This gear drives the front axle of a toy car, a plain 2 mm steel wire 15 mm above a smooth floor. It meshes with a 15-tooth pinion of module 0.5 and 20 degrees, 8.65 mm over its tips and thinned by 0.08 mm, at a nominal 17.8 mm centres. The deck flexes, so the mesh must work from 17.45 to 18.1 mm. The gear rises through a deck slot 3.5 mm wide and 50 long; from the slot's middle the pinion reaches 1.35 mm inboard and 3.65 mm outboard. The deck's underside is 3.3 mm above the axle's centre. The axle floats 0.4 mm each way. Stall puts 6 N mm on the gear, which is pressed on by hand with about 70 N. We build 50,000 cars a year.

The centres settle the tooth count: 2 × 17.8 / 0.5 is 71 teeth in all, less 15, so 56. That is 29 mm over the tips and clears the floor by 0.5 mm; one tooth more would halve that.

Acetal is moulded because it runs dry against another plastic gear. The teeth are 1.5 mm wide, so with 0.4 mm of float they stay inside the slot and, but for the motor's own slack, on the pinion. They are thinned by 0.16 mm and cut 0.9 mm deep below the pitch circle. At 17.45 mm the pinion's tips still clear the roots, by 0.025 mm.

A 5 mm hub, 3 mm long, passes under the deck and guides the gear square. The 1.95 mm gripping land is only 1.2 mm long and lies within the toothed disc. By estimate it takes about 70 N to press on and holds some 70 N mm, against 6 at stall.

The part in build123d (millimetres):

```python
"""Gear. Z is the axle's line; z = 0 is the disc's outboard face, 0.75 mm from the slot's middle, and the hub points inboard."""

from math import acos, cos, degrees, pi, radians, sin, tan
from build123d import *

DRAFT = 1  # degrees, moulded walls
ROOT_R = 0.4  # inside corners of mouldings
EJECTOR_MARK = 0.1
PRESS_BORE, GUIDE_BORE = 1.95, 2.02  # on a plain 2 mm shaft: a guide starts each piece square, then a short land grips
GEAR_LAND = 1.2
LEAD_IN = 0.3
MODULE, PRESSURE_ANGLE = 0.5, 20
GEAR_THINNING = 0.16
DEDENDUM = 1.8
GEAR_TEETH, GEAR_W, GEAR_HUB_D, GEAR_HUB_L = 56, 1.5, 5, 3
GEAR_EJECTOR_D, GEAR_EJECTOR_CIRCLE = 4, 13
SIDES = (-1, 1)


def polar(r, angle):
    return r * cos(radians(angle)), r * sin(radians(angle))


def bore_sketch(length, land, through=True):
    """Half section of a pressed bore. From z = 0, where the shaft enters: lead-in, guide, land."""
    r, guide, end = PRESS_BORE / 2, GUIDE_BORE / 2, length - LEAD_IN * through
    far = [(r + LEAD_IN, length)] if through else []
    with BuildSketch(Plane.XZ) as bore:
        Polygon((0, 0), (guide + LEAD_IN, 0), (guide, LEAD_IN), (guide, end - land - LEAD_IN), (r, end - land), (r, end), *far, (0, length), align=None)
    return bore.sketch


def gear_sketch(teeth, thinning, addendum=1):
    """Involute teeth, the first on +X; each flank is an arc through three points of the involute."""
    pitch_r = MODULE * teeth / 2
    base_r, tip_r, root_r = pitch_r * cos(radians(PRESSURE_ANGLE)), pitch_r + addendum * MODULE, pitch_r - DEDENDUM * MODULE
    start_r = max(base_r, root_r)

    def half(r):
        here, there = acos(base_r / r), radians(PRESSURE_ANGLE)
        return degrees((pi * MODULE / 2 - thinning) / (2 * pitch_r) + tan(there) - there - tan(here) + here)

    with BuildSketch() as gear:
        with BuildLine():
            for i in range(teeth):
                a, b = 360 * i / teeth, 360 * (i + 1) / teeth
                for s in SIDES:
                    ThreePointArc(*[polar(r, a + s * half(r)) for r in (start_r, pitch_r, tip_r)])
                    if start_r > root_r:
                        Line(polar(root_r, a + s * half(start_r)), polar(start_r, a + s * half(start_r)))
                ThreePointArc(polar(tip_r, a - half(tip_r)), polar(tip_r, a), polar(tip_r, a + half(tip_r)))
                ThreePointArc(polar(root_r, a + half(start_r)), polar(root_r, (a + b) / 2), polar(root_r, b - half(start_r)))
        make_face()
    return gear.sketch


with BuildPart() as gear:
    extrude(gear_sketch(GEAR_TEETH, GEAR_THINNING), amount=GEAR_W, dir=(0, 0, 1))
    with BuildSketch(Plane.XY.offset(GEAR_W)):
        Circle(GEAR_HUB_D / 2)
    extrude(amount=GEAR_HUB_L, taper=DRAFT)
    fillet(gear.edges().filter_by(GeomType.CIRCLE).filter_by_position(Axis.Z, GEAR_W - 0.01, GEAR_W + 0.01).sort_by(SortBy.LENGTH)[-1], ROOT_R)
    with BuildSketch(Plane.XY.offset(GEAR_W)):
        with PolarLocations(GEAR_EJECTOR_CIRCLE / 2, 4):
            Circle(GEAR_EJECTOR_D / 2)
    extrude(amount=-EJECTOR_MARK, mode=Mode.SUBTRACT)
    revolve(Pos(0, 0, GEAR_W + GEAR_HUB_L) * Rot(180, 0, 0) * bore_sketch(GEAR_W + GEAR_HUB_L, GEAR_LAND), axis=Axis.Z, mode=Mode.SUBTRACT)

result = gear.part
```
